Design the lower case, with end walls, of a 318x181 mm desk keyboard; it also carries the keys. x runs back from the front, y left from the middle, z up from the panel.

- Key spines: z=-10 to -5.2, x=91.5–98.3. Octave starts: y=147.75/9.85; rightward from there: screws 5/47.5/88/133, taper holes 15/99 (3.26 mm at the foot, 6° a side), sharps' toes 18.2/40.9/75.9/98.5/121.1. Top key: start y=-128.05, spine only to z=-8.4, screw 9.85, holes 3.4/16.3.
- Key toes, 6 mm wide, stop upward at z=-13 (naturals, x=10.2–13, y=0/±19.7…±137.9) and -17.5 (sharps, x=35.2–38).
- Felt undersides: z=-23.4 at x=13; -15.9 at x=44, rising 5.5° rearward.
- Key board: underside z=-17.6, screws x=84.7, y=135.4/89/32.3/-25.4/-83/-130.
- Flat cable: 14 mm wide, y=-108.5, from under the key board rearward below the spines.
- Upper-case bosses (x,y,z): (101.5/173,±152.5/-36/37.5,-13), (16,±152.5,-11).
- Upper-case walls beside the keys, to be carried: y=±148.6–150.2, down to z=-7.
- Skirt hooks, 2 mm wide: x=3.5–4.9, y=±29.6/±69/±108.4, to z=-24.
- Pad foam: 54x120, z=-19.6, centre (136.75,37.5).
- USB socket: 12x10.8, right end, (x,z)=(145,-16).
- Jack nose: 9.5 mm, (y,z)=(-91,-17.1).
- Feet: 3 mm high, (18/158,±125).

50 N on the keys mustn't reach the desk. 200,000 yearly.

One moulding has to be both case and key chassis, so I use injection-moulded ABS with a 2 mm floor and 2.8 mm end walls.

The feet leave 3 mm for sag over a 250 mm span. A grid stiffens the bed: ribs along it, and nine 1.4 mm ribs across it, 7 to 8 mm tall, which is all that the key board allows. I estimate 1.9 mm of sag at 50 N, to be tested.

Ledges stop the toes. A window through the floor under each lets the tool form its underside without a slide; at 7 mm wide it also guides the 6 mm toe. Taper pins, 3.2 mm at the foot, aim the keys as the spines come down.

Case screws sit in wells cored from below, under 1.6 mm caps. The inner towers have funnels that centre the upper case's bosses. Only the USB window needs a slide; a channel above it leads the socket down. A saddle carries the jack's nose.

The model, in CadQuery:

```python
"""Tray."""

import cadquery as cq
from math import copysign, cos, radians, tan

DEPTH, HALF, WALL, TILT = 181, 159, 2, 1.5
DRAFT, RIB, FIT = 0.6, 1.2, 0.3
FRONT_Z, REAR_Z, FRONT_LEAN, REAR_LEAN = -22.5, -24.5, 14, 4.5
EDGE_R = 6
BEVEL = 4
SEAM = 0.1
END_WALL = 2.8
BASE_Z, BASE_X = -25.6, (12.5, 166)
RECESS_TOP, RECESS_FOOT, RECESS_Z = (56.5, 128), (46, 136), -13.5
WELL_HALF = 148.6
RAIL_Z, FRONT_WALL_X = -11.5, 5.1  # top of the front skirt, and the tray's wall behind it
CHEEK_Z, GUSSETS = -7, (36, 57, 80)  # the walls beside the keys stand on the tray's gussets
BED_RIBS, CROSS_RIBS, BED_RIB = (24, 30), (-123, -78, -45, -20, 15, 37.5, 60, 95, 122), 1.4  # the grid that stiffens the key bed
PILOT_D = 2.3
CLEAR_D = 3.2
BOSS_D = 5.8
HEAD_WELL_D = 6.2
TOWER_D = 8.6
TOWER_CAP = 1.6
END_SCREW_Y = 152.5
CASE_SCREWS = [(x, y, -13) for x in (101.5, 173) for y in (-END_SCREW_Y, -36, 37.5, END_SCREW_Y)]
CASE_SCREWS += [(16, y, -11) for y in (-END_SCREW_Y, END_SCREW_Y)]
PITCH = 19.7
KEY_GAP = 1
OCTAVE = 7 * PITCH
OCTAVES = [7.5 * PITCH - i * OCTAVE for i in range(3)]
SHARPS = (18.2, 40.9, 75.9, 98.5, 121.1)
NOTCH_W = 11
NOSE_X = 38
FACE_X, KEY_Z, STROKE = 13, -10, 5.5  # a natural's tip goes down 7.6 mm
SPINE_X, SPINE_W, SPINE_T = 91.5, 6.8, 1.6
HINGE_X = 84.7
SPINE_MID = SPINE_X + SPINE_W / 2
SPINE_Z = [KEY_Z + i * SPINE_T for i in range(3)]
SPINE_HOLES, TOP_HOLES = (5, 47.5, 88, 133), (PITCH / 2,)
SPINE_PROPS = [y - p for y in OCTAVES[:2] for p in (26, 68, 104)]  # the panel bears through the spines on the tray
SPINE_PINS = (15, 99)
TOP_PINS = (3.4, PITCH - 3.4)
PIN_D = 3.2
PIN_TAPER = 6
TOE_L = 2.8
TOE_W = 6
TOE_T = 1.5
TOE_GRIP = 2
NATURAL_TOE_Z, SHARP_TOE_Z = RAIL_Z - TOE_T, -17.5
HOOKS, HOOK_W, HOOK_X = [side * i * PITCH for side in (-1, 1) for i in (1.5, 3.5, 5.5)], 2, 3.5  # the front skirt hooks into the tray
CUSHIONS, CUSHION_W, CUSHION_T, CUSHION_HALF = [(FACE_X, NATURAL_TOE_Z - TOE_T, 0), (44, KEY_Z, STROKE)], 8, 2, 147
PCB = 1.6
KEY_BOARD_Z = -16
DOME_X = 64
MAIN_Z = -9
PAD_MID = (136.75, 37.5)
BLOCK, BLOCK_Z = (54, 120, 10), -19.6
USB_X = 145
USB = (12, 16.3, 10.8)
JACK_X, JACK_Y, JACK_DROP, JACK_NOSE_D = 175, -91, 6.5, 9.5
UNDER_Z = MAIN_Z - PCB
RIBBON_Y = -108.5


def slope(angle):
    return tan(radians(angle))


def base_z(x):
    return BASE_Z - x * slope(TILT)


def seat_z(x, z):
    """The seat of the cushion that a key's point x, z meets at the end of its stroke."""
    return z - (HINGE_X - x) * slope(STROKE) - CUSHION_T


def on_seat(x, z, tilt):
    """Where a cushion lies: the middle of its underside."""
    corner = cq.Location((x + CUSHION_T * slope(tilt), 0, seat_z(x, z)), (0, 1, 0), -tilt)
    return corner * cq.Location((CUSHION_W / 2, 0, 0))


def group(parts):
    """Several parts on one stack, to be added or cut together."""
    return cq.Workplane().newObject([part.val() for part in parts])


def block(x0, x1, y0, y1, root, tip, r=0, draft=DRAFT):
    """A drafted block that grows from the level root, and has these sizes at the level tip."""
    more = abs(tip - root) * slope(draft)
    way = 1 if tip > root else -1
    outline = cq.Sketch().rect(x1 - x0 + 2 * more, y1 - y0 + 2 * more)
    if r:
        outline = outline.vertices().fillet(r + more).reset()
    plane = cq.Plane(((x0 + x1) / 2, (y0 + y1) / 2, root), (1, 0, 0), (0, 0, way))
    return cq.Workplane(plane).placeSketch(outline).extrude(abs(tip - root), taper=draft)


def post(x, y, d, root, tip, draft=DRAFT):
    """A drafted round post that is d across at its tip."""
    h = abs(tip - root)
    foot, way = cq.Vector(x, y, root), cq.Vector(0, 0, 1 if tip > root else -1)
    if draft:
        solid = cq.Solid.makeCone(d / 2 + h * slope(draft), d / 2, h, foot, way)
    else:
        solid = cq.Solid.makeCylinder(d / 2, h, foot, way)
    return cq.Workplane(obj=solid)


def across(points, half=HALF + 1):
    """An outline in x and z, run along the keyboard."""
    return cq.Workplane("XZ").polyline(points).close().extrude(half, both=True)


def hood(inset, half):
    """Front, top and rear of the case, set in by inset; it runs on below the base."""
    def front(z):
        return (z - FRONT_Z) * slope(FRONT_LEAN) + inset / cos(radians(FRONT_LEAN)), z

    def rear(z):
        return DEPTH - (z - REAR_Z) * slope(REAR_LEAN) - inset / cos(radians(REAR_LEAN)), z

    body = across([front(-35), rear(-35), rear(-inset), front(-inset)], half)
    return body.edges("|Y and >Z").fillet(EDGE_R - inset)


def bevelled(inset):
    """The hood with the bevel round each end."""
    ends = hood(inset, HALF).faces("|Y").edges()
    return ends.filter(lambda e: e.Center().z > -34).chamfer(BEVEL - inset)


def belly(inset=0):
    """All that lies above the bevelled base and between the drafted end walls."""
    outline = [(-12, 30), (-2, FRONT_Z + 1), (4, FRONT_Z - 2), *[(x, base_z(x)) for x in BASE_X],
               (DEPTH - 4, REAR_Z - 3.6), (DEPTH + 2, REAR_Z + 1.8), (DEPTH + 12, 30)]
    half = HALF - (END_WALL if inset else 0) + 44 * slope(DRAFT)
    between = cq.Workplane(cq.Plane((0, 0, 40), (1, 0, 0), (0, 0, -1))).rect(3 * DEPTH, 2 * half).extrude(80, taper=DRAFT)
    return (
        across([(x, z + inset) for x, z in outline])
        .intersect(between)
        .edges()
        .filter(lambda e: abs(e.Center().y) > 100 and e.Center().z < FRONT_Z + inset + 0.5)
        .fillet(1)
    )


def pilot(x, y, mouth, floor):
    return post(x, y, PILOT_D - 2 * abs(mouth - floor) * slope(DRAFT), mouth, floor)


def end_recess(side, more=0):
    """The trapezoid hollow low in an end wall, deeper at its foot."""
    def outline(y, foot_y, grow):
        (a, b), (c, d) = RECESS_FOOT, RECESS_TOP
        corners = [(a - 4.5 - grow, foot_y, -32), (b + 1.5 + grow, foot_y, -32), (d + grow, y, RECESS_Z + grow), (c - grow, y, RECESS_Z + grow)]
        face = cq.Face.makeFromWires(cq.Wire.makePolygon([cq.Vector(x, side * y, z) for x, y, z in corners], close=True))
        return face.fillet2D(3 + grow, [v for v in face.Vertices() if v.Z > -20]).outerWire()

    sections = [outline(HALF, HALF, more + 0.1), outline(HALF - 1 - more, HALF - 2.4 - more, more - 0.9)]
    return cq.Workplane(obj=cq.Solid.makeLoft(sections, True))


def tray_cores():
    # Formed from below are the screw wells, and a window under each catch; a sharp's toe sinks freely into its window
    wells = [post(x, y, HEAD_WELL_D, -32, z - TOWER_CAP) for x, y, z in CASE_SCREWS]
    holes = [post(x, y, CLEAR_D, z - TOWER_CAP, z, 0) for x, y, z in CASE_SCREWS]
    windows = [block(x0 + 1.4, x1 + (4.2 if z == SHARP_TOE_Z else 0.2), y - TOE_W / 2 - 0.5, y + TOE_W / 2 + 0.5, -32, z, draft=1)
               for x0, x1, y, z in CATCHES]
    return wells + holes + windows


def usb_window(reach=6):
    plane = cq.Plane((USB_X, -HALF + END_WALL + 1, UNDER_Z - USB[2] / 2), (1, 0, 0), (0, -1, 0))
    return cq.Workplane(plane).rect(USB[0] + 1, USB[2] + 2 * FIT).extrude(reach).edges("|Y").fillet(0.6)


def cushion_seat(x, z, tilt):
    above = cq.Workplane(cq.Plane(on_seat(x, z, tilt))).box(30, 2 * HALF, 10, centered=(True, True, False))
    return block(x, x + CUSHION_W + 0.2, -CUSHION_HALF, CUSHION_HALF, -32, seat_z(x, z) + 1, r=2).cut(above)


def jack_saddle():
    """Carries the pedal jack's nose, and closes the notch that the upper case's rear skirt has below it."""
    nose = cq.Workplane("YZ", origin=(JACK_X, JACK_Y, UNDER_Z - JACK_DROP)).circle(JACK_NOSE_D / 2 + 0.1).extrude(5, both=True)
    return block(JACK_X + 0.8, JACK_X + 2.4, JACK_Y - 7, JACK_Y + 7, -32, UNDER_Z - JACK_DROP - 2.5).cut(nose)


def pin_d(z):
    return PIN_D - 2 * (z - KEY_Z) * slope(PIN_TAPER)


def tail(note):
    """Low and high edge of a natural key between its sharps, from the octave's low end."""
    low, high = note * PITCH + KEY_GAP / 2, (note + 1) * PITCH - KEY_GAP / 2
    return (max([low] + [s + NOTCH_W / 2 for s in SHARPS if abs(s - low) < NOTCH_W]),
            min([high] + [s - NOTCH_W / 2 for s in SHARPS if abs(s - high) < NOTCH_W]))


TAILS = [sum(tail(note)) / 2 for note in range(7)]
CATCHES = [(FRONT_WALL_X, FACE_X - TOE_L + TOE_GRIP, i * PITCH, NATURAL_TOE_Z) for i in range(-7, 8)]
CATCHES += [(NOSE_X - TOE_L - 2, NOSE_X - TOE_L + TOE_GRIP, y - s, SHARP_TOE_Z) for y in OCTAVES[:2] for s in SHARPS]
DOMES = sorted(TAILS + list(SHARPS)) + [OCTAVE + PITCH / 2]
KEY_Y = [OCTAVES[0] - y for y in DOMES[:12]] + [OCTAVES[1] - y for y in DOMES]
BETWEEN_KEYS = [(a + b) / 2 for a, b in zip(KEY_Y, KEY_Y[1:])]
KEY_BOARD_SCREWS = [(HINGE_X, BETWEEN_KEYS[i]) for i in (23, 19, 14, 9, 4, 0)]
KEY_PINS = [(y - p, SPINE_Z[2] + SPINE_T) for y in OCTAVES[:2] for p in SPINE_PINS] + [(OCTAVES[2] - p, KEY_Z + 2.4) for p in TOP_PINS]
KEY_SCREWS = [(SPINE_MID, y - h) for y in OCTAVES[:2] for h in SPINE_HOLES] + [(SPINE_MID, OCTAVES[2] - h) for h in TOP_HOLES]

# Raised seats for the cushions and the pad block; the high ones are hollow from below, between the cross ribs
pad_seat = PAD_MID[0] - BLOCK[0] / 2, PAD_MID[0] + BLOCK[0] / 2, PAD_MID[1] - BLOCK[1] / 2, PAD_MID[1] + BLOCK[1] / 2, BLOCK_Z
x, z, _ = CUSHIONS[1]
cells = (-CUSHION_HALF, *[y + side for y in CROSS_RIBS for side in (1, -1)], CUSHION_HALF)
hollows = [pad_seat] + [(x, x + CUSHION_W + 0.2, *ys, seat_z(x, z) + 0.3) for ys in zip(cells[::2], cells[1::2])]
room = belly(WALL).cut(group([end_recess(side, WALL) for side in (-1, 1)]))
tray = belly().cut(room)
tray = tray.cut(group([block(HOOK_X, FRONT_WALL_X + 0.5, y - HOOK_W / 2 - 1.5, y + HOOK_W / 2 + 1.5, -20, -26) for y in HOOKS]))
tray = tray.union(group([block(*pad_seat[:4], -32, BLOCK_Z, r=2), jack_saddle(), *[cushion_seat(*c) for c in CUSHIONS]]))
# Ribs under the key board and the key spines, low walls at front and rear, the grid of the key bed, gussets
end, bed_z, spine_rib = HALF - 1.6, KEY_BOARD_Z - PCB, SPINE_X + 1.6
ribs = [(x, *ys, z) for x, z in ((HINGE_X, bed_z), (spine_rib, KEY_Z)) for ys in ((-end, RIBBON_Y - 12), (RIBBON_Y + 12, end))]
ribs += [(DOME_X, -end, end, bed_z), (FRONT_WALL_X + RIB / 2, 2 - WELL_HALF, WELL_HALF - 2, RAIL_Z), (DEPTH - 4.4, -end, end, REAR_Z + 0.8)]
tray = tray.union(group([block(x - RIB / 2, x + RIB / 2, y0, y1, -32, z) for x, y0, y1, z in ribs]))
tray = tray.union(group([block(spine_rib, SPINE_X + SPINE_W, y - RIB / 2, y + RIB / 2, -32, KEY_Z) for y in SPINE_PROPS]))
tray = tray.union(group([block(x - BED_RIB / 2, x + BED_RIB / 2, -end, end, -32, bed_z) for x in BED_RIBS]))
tray = tray.union(group([block(BED_RIBS[0], spine_rib, y - BED_RIB / 2, y + BED_RIB / 2, -32, bed_z) for y in CROSS_RIBS]))
tray = tray.union(group([block(x - RIB / 2, x + RIB / 2, *ys, -32, CHEEK_Z) for x in GUSSETS for ys in ((-end, -WELL_HALF), (WELL_HALF, end))]))
# Catches over the keys' toes, which level and guide them
tray = tray.union(group([block(x0, x1, y - TOE_W / 2 - 2, y + TOE_W / 2 + 2, -32, z + TOE_T) for x0, x1, y, z in CATCHES]))
# Screw towers, the inner ones with a funnel that centres the shell's boss; bosses, and pins for the key spines
tray = tray.union(group([post(x, y, TOWER_D, -32, z + (1.2 if abs(y) < WELL_HALF else 0)) for x, y, z in CASE_SCREWS]))
tray = tray.cut(group([post(x, y, BOSS_D + FIT, z + 1.3, z, 15) for x, y, z in CASE_SCREWS if abs(y) < WELL_HALF]))
tray = tray.union(group([post(SPINE_MID, y, PIN_D, -32, KEY_Z).union(post(SPINE_MID, y, pin_d(z), KEY_Z, z, PIN_TAPER)) for y, z in KEY_PINS]))
tray = tray.union(group([block(x - 3.6, x + 3.6, *sorted((y, copysign(HALF - 1, y))), -32, z) for x, y, z in CASE_SCREWS if abs(y) > WELL_HALF]))
bosses = [(*p, KEY_Z) for p in KEY_SCREWS] + [(*p, bed_z) for p in KEY_BOARD_SCREWS]
tray = tray.union(group([post(x, y, BOSS_D, -32, z) for x, y, z in bosses]))
tray = tray.intersect(belly()).intersect(bevelled(WALL + SEAM))
tray = tray.cut(group([pilot(x, y, z, base_z(x) + 1.6) for x, y, z in bosses]))
tray = tray.cut(group([block(a + 1.8, b - 1.8, c + 1.8, d - 1.8, -32, z - WALL, r=0.5) for a, b, c, d, z in hollows]))
tray = tray.cut(group(tray_cores()))
tray = tray.cut(group([end_recess(side) for side in (-1, 1)]))
tray = tray.cut(usb_window())
# The channel, wider at its mouth, that leads the USB socket down to its window
mouth = (USB[0] + 3.2) / 2
foot = mouth - 20 * slope(3)
channel = (
    cq.Workplane("XZ", origin=(USB_X, 2 - HALF, UNDER_Z - USB[2] - FIT))
    .polyline([(-foot, 0), (foot, 0), (mouth, 20), (-mouth, 20)])
    .close()
    .extrude(-1.4)
)
tray = tray.cut(channel)

result = tray
```
